A small rover looks ahead through a camera on an upright circuit board. This piece hangs the camera from the front of the main circuit board, which lies flat above and behind it.

Datum: the lower edge of the camera board's back face, x forward.

- Camera board: 20 mm wide, 32 mm high. Free fixing holes at a height of 29.5 mm, 7.5 mm to each side, for 2.2 mm tapping screws 6.5 mm long.
- Its socket, 10 x 4 mm, sticks 4 mm out of the back at a height of 22.8 mm. The leads run straight back.
- Main board: underside at a height of 18 mm, front edge at x -9, M3 holes at x -13.5, 6 mm to each side.
- A battery holder stands behind x -4, up to a height of 4.7 mm.
- The camera weighs 5 g; landings reach 400 m/s².
- One a year.

The load is only 2 N, so the shape follows the things around it. An upright plate behind the camera and a flat foot under the main board make a T on its side, printed in one piece in PA12.

The upright is 3.5 mm thick and 20 mm wide, like the camera board. It starts at a height of 6 mm, above the battery holder, and ends level with the camera board's top. A window of 11 x 5 mm lets the socket and its leads through.

For the tapping screws 3.5 mm is too thin, so two bosses at the back, 4.8 mm across, lengthen the pilot holes to 6 mm. They end 3 mm short of the main board's edge.

The foot is 2.5 mm thick and reaches 18 mm back, which leaves 4.5 mm behind the screw centres. Two M3 screws through 3.4 mm holes clamp it under the board.

CAD program (build123d, mm):

```python
"""Camera mount. About the camera's origin: an upright behind it and a foot under the carrier board."""

from build123d import *

RIGHT, LEFT = SIDES = (-1, 1)
DOWN = (Align.CENTER, Align.CENTER, Align.MAX)
M3_CLEAR = 3.4
SMALL_PILOT = 1.7
BOARD_T = 1.6
BOARD_Z = 70
BOARD_TOP = BOARD_Z + BOARD_T
PLUG_AXIS = 3.2
CAMERA_X = 97
CAMERA_Z = 52
CAMERA_W = 20
CAMERA_H = 32
LENS_Z = 9
CAMERA_HOLE_Y, CAMERA_HOLE_Z = 7.5, (2.5, 29.5)
CAMERA_MOUNT_T, CAMERA_FOOT_T, CAMERA_FOOT_L = 3.5, 2.5, 18
CAMERA_SCREWS = [(83.5, side * 6) for side in SIDES]


def block(x, y, z, mode=Mode.ADD):
    """A box between three pairs of coordinates."""
    with Locations((min(x), min(y), min(z))):
        Box(abs(x[1] - x[0]), abs(y[1] - y[0]), abs(z[1] - z[0]), align=Align.MIN, mode=mode)


def both(width):
    return (-width / 2, width / 2)


CAMERA_LEAD_Z = BOARD_TOP + PLUG_AXIS - CAMERA_Z

foot_z = BOARD_Z - CAMERA_Z
with BuildPart() as mount:
    block((-CAMERA_MOUNT_T, 0), both(CAMERA_W), (LENS_Z - 3, CAMERA_H))
    block((-CAMERA_FOOT_L, 0), both(CAMERA_W), (foot_z - CAMERA_FOOT_T, foot_z))
    with Locations(Plane.YZ):
        with Locations((0, CAMERA_LEAD_Z)):
            Box(11, 5, 2 * CAMERA_MOUNT_T, mode=Mode.SUBTRACT)
        with Locations(*[(side * CAMERA_HOLE_Y, CAMERA_HOLE_Z[1]) for side in SIDES]):
            Cylinder(2.4, 6, align=DOWN)
            Hole(SMALL_PILOT / 2, 6)
    with Locations(*[(x - CAMERA_X, y, foot_z) for x, y in CAMERA_SCREWS]):
        Hole(M3_CLEAR / 2, CAMERA_FOOT_T)

result = mount.part
```
